The forearm of a robot is rolled by a hollow reducer, driven by a toothed belt from a motor at its side. You have the large wheel of that belt drive.

Measure from the rear end of the reducer's hollow shaft, backward. The shaft is 85 mm outside and 68 mm in bore, with six M4 threads on a 76.5 mm circle. A 66 mm tube passes through and turns at another speed. The belt is HTD 5M, 12 mm wide, its middle at 36 mm. The motor's pulley has 36 teeth, and we want 2 to 1. A separate guide ring, 2 mm thick, goes on the rear face under the same screws and keeps the belt from running off there. A fixed steel shield stands at 51 mm; the case round the belt is 162 mm wide inside.

Peak torque is 11.4 N m, at 2,600 rpm. Weight at the elbow counts. 400 a year.

Two to one on 36 teeth means 72 teeth, 113.5 mm over the tips. The belt then pulls with 11.4 / 0.0573 = 200 N, light work for aluminium 6061-T6, which also saves weight. Hard anodising protects the teeth from wear.

The pulley is turned from tube, and its grooves and holes are milled in one set-up. The grooves are 14 mm wide for the 12 mm belt. A 2 mm flange, 119 mm across, stands at the front end only, so the cutter can run out to the rear, where the guide ring closes the track.

A 94 mm hub bridges the distance from the shaft to the belt. Its 85 mm recess, 3 mm deep, centres it on the shaft. The 68 mm bore leaves 1 mm round the tube. Six long M4 screws pass through 4.5 mm holes. At 3 kN each they hold 6 × 3,000 × 0.15 × 0.038 = 103 N m by friction. The pulley ends at 43 mm, which leaves room for guide and screw heads before the shield.

The model, in build123d:

```python
"""J4 pulley: the large wheel of the belt drive. Its axis is y, which points backward; the rear end of the reducer's shaft is at y = -225."""

import math
from typing import NamedTuple
from build123d import *

CENTRE = [(0, 0)]
CUT = Mode.SUBTRACT
WAYS = {"X": Vector(1, 0, 0), "Y": Vector(0, 1, 0), "Z": Vector(0, 0, 1)}
PITCH = {3: 0.5, 4: 0.7, 5: 0.8, 6: 1.0, 8: 1.25, 10: 1.5, 12: 1.75, 14: 2.0}


class Bore(NamedTuple):
    """Round holes, cut from one side, from level top to level floor. Spots are the two other coordinates, in the order x, y, z."""
    side: str
    d: float
    top: float
    floor: float
    spots: list = CENTRE
    kind: str = "mill"  # mill, fit (H7), drill, spot (flat-bottomed drill), ream, tap, or lead (only the chamfer, on a seat that is bored from its other end)
    lead: float = 0  # chamfer at the mouth
    slope: float = 45  # of the chamfer, from the axis
    swing: float = 0  # the holes are turned so far about the x axis


class Slot(NamedTuple):
    """An end mill's width from spot a to spot b."""
    side: str
    d: float
    top: float
    floor: float
    a: tuple
    b: tuple


class Arc(NamedTuple):
    """An end mill's width along a circle of radius r about a spot, anticlockwise from angle a to angle b."""
    side: str
    d: float
    top: float
    floor: float
    at: tuple
    r: float
    a: float
    b: float


class Flat(NamedTuple):
    """A face that is cut back from level top to level floor within bounds (u0, u1, v0, v1)."""
    side: str
    top: float
    floor: float
    bounds: tuple
    pad: bool = False  # it stands between walls


class Turning(NamedTuple):
    """A stepped round piece. Each step is (diameter, level at which it ends), counted up from start."""
    axis: str
    start: float
    outside: list
    inside: list = ()
    chamfer: float = 0.5


class Pulley(NamedTuple):
    """HTD 5M teeth, from the open end of the grooves to the flange."""
    teeth: int
    start: float
    end: float

    @property
    def tip(self):
        return round(5 * self.teeth / math.pi - 1.14, 2)


def point(axis, level, u=0, v=0):
    return Vector({"X": (level, u, v), "Y": (u, level, v), "Z": (u, v, level)}[axis[-1]])


def sign(side):
    return -1 if side[0] == "-" else 1


def way(side):
    return WAYS[side[-1]] * sign(side)


def polar(r, angle, at=(0, 0)):
    return at[0] + r * math.cos(math.radians(angle)), at[1] + r * math.sin(math.radians(angle))


def ring(pcd, count, start=0, at=(0, 0)):
    return [polar(pcd / 2, start + 360 * k / count, at) for k in range(count)]


def rectangle(u0, u1, v0, v1, r=0):
    return [(u0, v0, r), (u1, v0, r), (u1, v1, r), (u0, v1, r)]


def contour(points, radii):
    """A closed wire through the points, each corner rounded by its radius, or chamfered if that is negative."""
    corners = []
    for k, (p, r) in enumerate(zip(points, radii)):
        back, on = (points[k - 1] - p).normalized(), (points[(k + 1) % len(points)] - p).normalized()
        half = math.radians(back.get_angle(on)) / 2
        run = r / math.tan(half) if r > 0 else -r
        corners.append((p + back * run, p + (back + on).normalized() * (r / math.sin(half) - r) if r > 0 else None, p + on * run))
    edges = []
    for (start, middle, end), (following, _, _) in zip(corners, corners[1:] + corners[:1]):
        if middle is not None:
            edges.append(Edge.make_three_point_arc(start, middle, end))
        elif start != end:
            edges.append(Edge.make_line(start, end))
        if (following - end).length > 1e-6:
            edges.append(Edge.make_line(end, following))
    return Wire(edges)


def outline(axis, level, corners):
    """A sketch square to the axis, from corners (u, v) or (u, v, radius)."""
    return Face(contour([point(axis, level, *c[:2]) for c in corners], [c[2] if len(c) > 2 else 0 for c in corners]))


def wrap(axis, level, circles, inset=0):
    """A sketch drawn taut round circles (u, v, radius), anticlockwise; a negative radius is a hollow bend."""
    circles = [(u, v, r - inset) for u, v, r in circles]
    normals = [math.degrees(math.atan2(b[1] - a[1], b[0] - a[0]) - math.acos((a[2] - b[2]) / math.dist(a[:2], b[:2])))
               for a, b in zip(circles, circles[1:] + circles[:1])]

    def on(circle, angle):
        return point(axis, level, *polar(circle[2], angle, circle))

    edges = []
    for k, c in enumerate(circles):
        start, end = normals[k - 1], normals[k]
        sweep = (end - start) % 360 if c[2] > 0 else -((start - end) % 360)
        edges.append(Edge.make_three_point_arc(on(c, start), on(c, start + sweep / 2), on(c, end)))
        edges.append(Edge.make_line(on(c, end), on(circles[(k + 1) % len(circles)], end)))
    return Face(Wire(edges))


TOOTH_DEPTH = 2.16
TOOTH_R = 1.6
TIP_R = 0.5
TIP_SPREAD = 2.12
J4_PULLEY = Pulley(72, -182, -196)
J4_INPUT_SPOTS = ring(76.5, 6)
J4_INPUT_END = -225
J4_BORE = 68
J4_SHAFT = 85
BELT_GUIDE = (J4_BORE, 119, 2)  # a ring that is the large pulley's second flange
J4_PULLEY_BLANK = Turning("Y", J4_INPUT_END - 3, [(94, J4_PULLEY.end - 2), (BELT_GUIDE[1], J4_PULLEY.end), (J4_PULLEY.tip, J4_PULLEY.start)], [(J4_SHAFT, J4_INPUT_END), (J4_BORE, J4_PULLEY.start)])
J4_PULLEY_HOLES = Bore("+Y", 4.5, J4_PULLEY.start, J4_INPUT_END - 4, J4_INPUT_SPOTS, "drill")


def pad(sketch, axis, length, mode=Mode.ADD, taper=0):
    extrude(sketch, abs(length), dir=WAYS[axis[-1]] * math.copysign(1, length), taper=taper, mode=mode)


def block(axis, corners, a, b, mode=Mode.ADD, taper=0):
    """Extrudes an outline from level a to level b."""
    pad(outline(axis, a, corners), axis, b - a, mode, taper)


def half_section(axis, profile):
    return Face(contour([point(axis, c[1], c[0] / 2) for c in profile], [c[2] if len(c) > 2 else 0 for c in profile]))


def turn(axis, profile, at=(0, 0), mode=Mode.ADD):
    """Revolves a profile of (diameter, level) or (diameter, level, radius) about the axis."""
    revolve(half_section(axis, profile).moved(Pos(point(axis, 0, *at))), Axis(point(axis, 0, *at), WAYS[axis[-1]]), mode=mode)


def stepped_line(t, steps, outward):
    """The (diameter, level) corners of one side of a turning, its outer corners chamfered."""
    line, level = [], t.start
    for k, (d, end) in enumerate(steps):
        for at, neighbour, inward in ((level, k - 1, 1), (end, k + 1, -1)):
            drop = (d - steps[neighbour][0]) * outward / 2 if 0 <= neighbour < len(steps) else math.inf
            c = min(t.chamfer, drop / 2) if drop > 0.3 else 0
            line += [(d - 2 * c * outward, at), (d, at + c * inward)][::inward] if c else [(d, at)]
        level = end
    return line


def lathe(t):
    inside = stepped_line(t, t.inside, -1) if t.inside else [(0, t.start), (0, t.outside[-1][1])]
    turn(t.axis, stepped_line(t, t.outside, 1) + inside[::-1])


def tap_drill(d):
    return round(d - PITCH[d] + 0.001, 1)


def drilled_to(b):
    """The level to which the drill runs at full diameter."""
    return b.floor - sign(b.side) * {"tap": 2.5 * PITCH.get(b.d, 0), "ream": 1.5}.get(b.kind, 0)


def drill_size(b):
    return tap_drill(b.d) if b.kind == "tap" else round(b.d - 0.2, 2) if b.kind == "ream" else b.d


def hole_profile(b):
    s = sign(b.side)
    profile = [(0, b.top), (b.d + 2 * b.lead, b.top), *([(b.d, b.top - s * b.lead / math.tan(math.radians(b.slope)))] if b.lead else []), (b.d, b.floor)]
    if b.kind in ("tap", "ream"):
        profile += [(drill_size(b), b.floor), (drill_size(b), drilled_to(b))]
    tip = 0.182 * drill_size(b) if b.kind in ("tap", "ream", "drill") else 0
    return profile + [(0, drilled_to(b) - s * tip)]


def cutters(f):
    """What a feature takes away."""
    if isinstance(f, Flat):
        return [Solid.extrude(outline(f.side, f.floor, rectangle(*f.bounds)), way(f.side) * (abs(f.top - f.floor) + 1))]
    if isinstance(f, Slot):
        return [Solid.extrude(wrap(f.side, f.floor, [(*f.a, f.d / 2), (*f.b, f.d / 2)]), way(f.side) * (abs(f.top - f.floor) + 1))]
    if isinstance(f, Arc):
        ends = [polar(f.r, a, f.at) for a in (f.a, f.b)]
        rims = [[polar(f.r + s * f.d / 2, a, f.at) for a in (f.a, (f.a + f.b) / 2, f.b)] for s in (1, -1)]
        caps = [(rims[0][k], polar(f.d / 2, a, end), rims[1][k]) for k, a, end in zip((0, 2), (f.a - 90, f.b + 90), ends)]
        edges = [Edge.make_three_point_arc(*[point(f.side, f.floor, *s) for s in spots]) for spots in rims + caps]
        return [Solid.extrude(Face(Wire(edges)), way(f.side) * (abs(f.top - f.floor) + 1))]
    tool = Solid.revolve(half_section(f.side, hole_profile(f)), 360, Axis((0, 0, 0), WAYS[f.side[-1]]))
    return [tool.moved(Rot(f.swing, 0, 0) * Pos(point(f.side, 0, *s))) for s in f.spots]


def machine(*features):
    """Cuts faces and holes."""
    if features:
        add([tool for f in features for tool in cutters(f)], mode=CUT)


def groove_centres(p):
    """How far out on its middle line an HTD groove has the centre of its floor, and those of its two rounded tips."""
    return p.tip / 2 - TOOTH_DEPTH + TOOTH_R, math.sqrt((p.tip / 2 - 0.9 * TIP_R) ** 2 - TIP_SPREAD ** 2)


def groove_pulley(axis, p):
    floor, tip = groove_centres(p)
    flank = [(tip, -TIP_SPREAD, -TIP_R), (tip + TIP_R + 0.23, -TIP_SPREAD, 0.2)]
    groove = wrap(axis, p.start, [(floor, 0, TOOTH_R), *flank, *[(u, -v, r) for u, v, r in flank[::-1]]])
    pad([groove.rotate(Axis((0, 0, 0), WAYS[axis]), 360 * k / p.teeth) for k in range(p.teeth)], axis, p.end - p.start, CUT)


def key_height(bore, key):
    """From the axis to the top of a DIN 6885 keyway."""
    return bore / 2 + {2: 1.0, 3: 1.4, 5: 2.3, 6: 2.8, 8: 3.3}[key]


def keyway(axis, bore, key, a, b):
    block(axis, rectangle(0, key_height(bore, key), -key / 2, key / 2), a, b, CUT)


def pulley(blank, teeth, key=0, *holes):
    with BuildPart() as p:
        lathe(blank)
        groove_pulley(blank.axis, teeth)
        if key:
            keyway(blank.axis, blank.inside[0][0], key, blank.start, blank.outside[-1][1])
        machine(*holes)
    return p.part


def at(side, level, u=0, v=0, spin=0):
    """A place on a face, with z pointing out to that side."""
    across = WAYS["Y"] if side[-1] == "X" else WAYS["X"]
    return Location(Plane(point(side, level, u, v), across, way(side))) * Rot(0, 0, spin)


def on(frame, side, level, spots, part):
    return [frame * at(side, level, *s) * part for s in spots]


result = pulley(J4_PULLEY_BLANK, J4_PULLEY, 0, J4_PULLEY_HOLES)
```
